- Ends a faucet's spout and carries its aerator.
- Datum: the tube's end face, measured along the stream.
- The tube is brass, 19 mm outside and 16 mm inside. It is straight for only its last 4 mm. The tip is joined to it permanently.
- The aerator's shell has the standard 55/64-27 thread, 21.83 mm major diameter, and begins 3.5 mm from the datum.
- A flat washer, 20.5 mm outside and 15.5 mm inside, seals on the tip's end, 8 mm from the datum. A 13.5 mm plastic collar inside the washer must also find a face to rest on.
- Hot water to 60 °C, and pots that knock against it; visible.
- 20,000 a year.

The standard thread is wider than the tube, so a separate tip has to step up from 19 to 21.83 mm. I turn it from CW617N bar, which brazes well to the tube.

A 15.9 mm pilot, 4 mm long, fills the tube's straight end and leaves 0.05 mm all round for the braze. The 19 mm shoulder meets the tube flush. From there a rounded flare of 5 mm radius grows to the thread's diameter, so no sharp step shows.

The thread is 4.5 mm long, nearly five turns. The bore is 12.5 mm. It leaves the pilot 1.7 mm thick, and leaves enough flat end face for both the washer and the 13.5 mm collar. The tip is polished and chromed together with the tube.

The part in FreeCAD (millimetres):

```python
"""Spout tip."""

import math

import FreeCAD as App
import Part
from FreeCAD import Vector

edge = 0.5
braze_gap = 0.1
tube_d, tube_end, tip_flare, tip_bead_r = 19, 4, 3.5, 5
tube_wall = 1.5
aerator_thread = 21.83
tip_thread = 4.5
tip_bore = 12.5
tube_pilot_d = tube_d - 2 * tube_wall - braze_gap
tip_end = tip_flare + tip_thread

# Bead arc, bulging outwards
bead_start = Vector(tube_d / 2, 0, 0)
bead_end = Vector(aerator_thread / 2, 0, tip_flare - edge)
chord = bead_end - bead_start
sagitta = tip_bead_r - math.sqrt(tip_bead_r**2 - (chord.Length / 2) ** 2)
outward = Vector(chord.z, 0, -chord.x) * (1 / chord.Length)
bead_mid = (bead_start + bead_end) * 0.5 + outward * sagitta
bead = Part.Arc(bead_start, bead_mid, bead_end).toShape()

lower = Part.makePolygon([
    Vector(tip_bore / 2, 0, -tube_end),
    Vector(tube_pilot_d / 2 - edge, 0, -tube_end),
    Vector(tube_pilot_d / 2, 0, edge - tube_end),
    Vector(tube_pilot_d / 2, 0, 0),
    bead_start,
])
upper = Part.makePolygon([
    bead_end,
    Vector(aerator_thread / 2, 0, tip_end - edge),
    Vector(aerator_thread / 2 - edge, 0, tip_end),
    Vector(tip_bore / 2, 0, tip_end),
    Vector(tip_bore / 2, 0, -tube_end),
])

profile = Part.Face(Part.Wire(lower.Edges + [bead] + upper.Edges))
result = profile.revolve(Vector(0, 0, 0), Vector(0, 0, 1), 360)
Part.show(result)
```
